This is a floating drone's lower frame floor, 24 a year, in damp salt air; any arm loads it with 2.4 kN in plane. From the craft's centre (x right as seen from ahead, y aft, mm) the hull wall lies at radius 276, flat at x ±177 and 273 out at ±60° and ±120°, and strays 1.4; a battery sleeve 213 x 199 passes at (0, 36), and leads rise to a board round (0, 198). Fixings: arm sockets every 60°, faces 271.5 out (175.5 at 0° and 180°), M4 20 and 44 inward, ±19 across, bolt end 32 inward; legs at (±150, ±160), heading out 52° from x, each with pilot 16, M5 at (14, 0), (-8, ±11), pins 3 at (5, ±13); M5 at (±119, -45/122), (±43, -94/-116/-138); M6 at (0, -105/-127), (5/45, -215); M4 at (-59.8/-31.8, -192.5); clips, M4, (±122.5, ±33/±111); M3 at (±68, 157/239), (0, 170/226); rib tabs 24 x 3 at (±60, -70/142).

Nearly everything in the frame stands on this plate or hangs from it, so it is one flat piece with most of its holes cut in one setting. Laser-cut 6061-T6 needs no tooling, and anodising protects it from salt.

The thickness is 3.04 mm. An arm's 2.4 kN spreads over four M4 screws, 600 N each, which press on 4 x 3.04 mm of edge with 49 MPa. The outline keeps 2 mm from the hull, more than the wall strays.

The battery opening is 214 x 200 mm. Two windows of 50 x 94 mm let leads rise to the board, and a slot near the nose drains drips ahead of the electrical parts. Four more windows lie toward the sides.

Leg pilots get 16.2 mm holes and the pins 3.1 mm, so the legs' fittings are located by them and not by their bolts. The clip holes are tapped, so no nut is needed underneath.

CAD program (build123d, mm):

```python
"""Lower plate."""

import math
from build123d import *

ARM_AZIMUTHS = (0, 60, 120, 180, 240, 300)
CLEAR = {2.5: 2.9, 3: 3.4, 4: 4.5, 5: 5.5, 6: 6.6}
FRAME_GAP = 54
PLATE_T, SHEET_T = 4.76, 3.04
FRAME_TOP, FRAME_BOTTOM = FRAME_GAP / 2 + PLATE_T, -FRAME_GAP / 2 - SHEET_T
PLATE_GAP, SOCKET_GAP = 2, 2.5  # to the hull, whose formed wall strays by 1.4 a side; the gap round this plate stays open
BAY_HALF, BAY_FRONT, BAY_REAR, BAY_R = 107, -64, 136, 6  # battery bay
BAY_Y = (BAY_FRONT + BAY_REAR) / 2
RIB_YS = (-70, 142)
RIB_TAB = 24
RIB_TAB_X = 60
SIDE_WINDOW = (135, 78, 36, 54)  # x, y, width, length
CLIP_REACH = 11
CLIP_X, CLIP_YS, RADIO_CLIP_X = BAY_HALF + 4.5, (-111, -33, 33, 111), -BAY_HALF - 8
HULL_WALL, DRAFT = 3, 1.5
SLOPE = math.tan(math.radians(DRAFT))
HULL_R, HULL_HALF, KNUCKLE_Z, HULL_FLOOR = 280, 181, -34, -215
HULL_ROWS = [  # z, radius, half width, corner radius
    (KNUCKLE_Z, HULL_R + KNUCKLE_Z * SLOPE, HULL_HALF + KNUCKLE_Z * SLOPE, 25), (-70, 272, 179, 28), (-110, 257, 177, 32),
    (-150, 236, 172, 36), (-185, 212, 159, 40), (HULL_FLOOR, 186, 136, 40)]
ARM_PAD = 277  # the flat seats of the four slanting arms
SOCKET_FACE = HULL_WALL + SOCKET_GAP  # behind the outer skin
SOCKET_SCREW_XS, SOCKET_BOLT_X, SQUARE = (-20, -44), -32, 19  # SQUARE: how far the screws stand to either side of the arm's axis
LEG_X = 150
LEG_Y = 160
LEG_AZIMUTH = 52
LEG_PILOT_HOLE = 16.2
LEG_BOLTS = [(14, 0), (-8, 11), (-8, -11)]
LEG_DOWELS = [(5, 13), (5, -13)]
PIN_ROOM = 3.1
TRAY_POSTS = [(x, y) for x in (-119, 119) for y in (-45, 122)]
BUS_BOLT = 6
ARM_FUSE_YS = (-94, -116, -138)
ARM_FUSE_X = 13
ARM_FUSE_PITCH = 30
RETURN_X = 29
RETURN_STEP = 11
BUS_POSTS, FUSE_Y, FUSE_PITCH, INLET_XS = [(0, y + RETURN_STEP) for y in ARM_FUSE_YS[1:]], -215, 50.8, (5, 45)
SWITCH_X = INLET_XS[0] - FUSE_PITCH
SWITCH_OUT_Y = -170
SWITCH_PITCH = 28
SWITCH_Y = (FUSE_Y + SWITCH_OUT_Y) / 2
BOARD_Y = 198
BOARD_HOLES = [*((x, y) for x in (-68, 68) for y in (-41, 41)), (0, -28), (0, 28)]  # the middle two hold the flight controller stiffly


def seat_of(azimuth):
    """How far out an arm leaves the hull."""
    return ARM_PAD if azimuth % 180 else HULL_HALF


def on(frames, points):
    """The points (x, y) of each frame, in the plan."""
    return [tuple((frame * Pos(x, y)).position)[:2] for frame in frames for x, y in points]


SOCKET_FRAMES = [Rot(0, 0, a) * Pos(seat_of(a) - SOCKET_FACE, 0, 0) for a in ARM_AZIMUTHS]
LEG_FRAMES = [Pos(x * LEG_X, y * LEG_Y, FRAME_BOTTOM) * Rot(0, 0, turn) for x, y, turn in
              ((1, 1, LEG_AZIMUTH), (-1, 1, 180 - LEG_AZIMUTH), (-1, -1, 180 + LEG_AZIMUTH), (1, -1, -LEG_AZIMUTH))]
SOCKET_SCREWS = [(x, y) for x in SOCKET_SCREW_XS for y in (-SQUARE, SQUARE)]
BUS_FEET = [*BUS_POSTS, *((x, FUSE_Y) for x in INLET_XS)]
FUSE_TAPS, FUSE_POSTS, RETURN_TAPS = ([(side * x, y + step) for side in (1, -1) for y in ARM_FUSE_YS] for x, step in
                                      ((ARM_FUSE_X, 0), (ARM_FUSE_X + ARM_FUSE_PITCH, 0), (RETURN_X, RETURN_STEP)))
SWITCH_SCREWS = [(SWITCH_X + side * SWITCH_PITCH / 2, SWITCH_Y) for side in (-1, 1)]
LOWER_CLIPS = [Rot(0, 0, a) * Pos(CLIP_X, y, -FRAME_GAP / 2) for a in (0, 180) for y in CLIP_YS]
UPPER_CLIPS = [Pos(RADIO_CLIP_X, y, FRAME_TOP) * Rot(0, 0, 180) for y in CLIP_YS[1:]]
LOWER_CLIP_SCREWS, UPPER_CLIP_SCREWS = (on(frames, [(CLIP_REACH, 0)]) for frames in (LOWER_CLIPS, UPPER_CLIPS))
STANDOFFS = [(x, BOARD_Y + y) for x, y in BOARD_HOLES]


def barrel(radius, half, corner=0, z=0):
    """A circle cut flat at both sides: the plan of the hull."""
    with BuildSketch(Plane.XY.offset(z)) as plan:
        Circle(radius)
        Rectangle(2 * half, 3 * radius, mode=Mode.INTERSECT)
        if corner:
            fillet([v for v in plan.vertices() if abs(v.Y) > 1], corner)
    return plan.sketch


def plate_outline(z):
    """It follows the hull at the height z of the plate's underside."""
    inset = HULL_WALL + PLATE_GAP - z * SLOPE
    with BuildSketch() as outline:
        add(barrel(HULL_R - inset, HULL_HALF - inset, HULL_ROWS[0][3] - HULL_WALL - PLATE_GAP))
        with Locations(*[Rot(0, 0, a) * Pos(ARM_PAD - inset, 0) for a in ARM_AZIMUTHS if seat_of(a) == ARM_PAD]):
            Rectangle(20, 120, align=(Align.MIN, Align.CENTER), mode=Mode.SUBTRACT)
    return outline.sketch


def bay_plan(inset, z=0):
    with BuildSketch(Plane.XY.offset(z)) as plan:
        with Locations((0, BAY_Y)):
            RectangleRounded(2 * (BAY_HALF - inset), BAY_REAR - BAY_FRONT - 2 * inset, BAY_R - inset)
    return plan.sketch


def frame_plate(z, window_sides):
    """The outline with its openings and holes for battery, ribs, arms and legs; the side windows lie ahead of the side arms (-1) or behind them (1)."""
    with BuildSketch() as plate:
        add(plate_outline(z))
        add(bay_plan(0), mode=Mode.SUBTRACT)
        with Locations(*[(x * SIDE_WINDOW[0], y * SIDE_WINDOW[1]) for x in (-1, 1) for y in window_sides]):
            RectangleRounded(*SIDE_WINDOW[2:], 12, mode=Mode.SUBTRACT)
        with Locations(*[(x, y) for x in (-RIB_TAB_X, RIB_TAB_X) for y in RIB_YS]):
            Rectangle(RIB_TAB + 0.3, SHEET_T + 0.3, mode=Mode.SUBTRACT)
        with Locations(*on(SOCKET_FRAMES, SOCKET_SCREWS)):
            Circle(CLEAR[4] / 2, mode=Mode.SUBTRACT)
        with Locations(*on(SOCKET_FRAMES, [(SOCKET_BOLT_X, 0)])):
            Circle(4.5, mode=Mode.SUBTRACT)
        with Locations(*on(LEG_FRAMES, LEG_BOLTS)):
            Circle(CLEAR[5] / 2, mode=Mode.SUBTRACT)
    return plate.sketch


with BuildPart() as plate:
    with BuildSketch():
        add(frame_plate(FRAME_BOTTOM, [-1, 1]))
        with Locations((-33, BOARD_Y - 5), (33, BOARD_Y - 5)):  # leads rise here to the carrier board
            RectangleRounded(50, 94, 3, mode=Mode.SUBTRACT)
        with Locations((0, -243)):  # drips leave here, ahead of the bus
            SlotOverall(130, 28, mode=Mode.SUBTRACT)
        for places, d in ((TRAY_POSTS + FUSE_POSTS, CLEAR[5]), (BUS_FEET, CLEAR[BUS_BOLT]), (SWITCH_SCREWS, CLEAR[4]), (STANDOFFS, CLEAR[3]),
                          (LOWER_CLIP_SCREWS, 4), (on(LEG_FRAMES, LEG_DOWELS), PIN_ROOM), (on(LEG_FRAMES, [(0, 0)]), LEG_PILOT_HOLE)):
            with Locations(*places):
                Circle(d / 2, mode=Mode.SUBTRACT)
    extrude(amount=SHEET_T)

result = plate.part
```
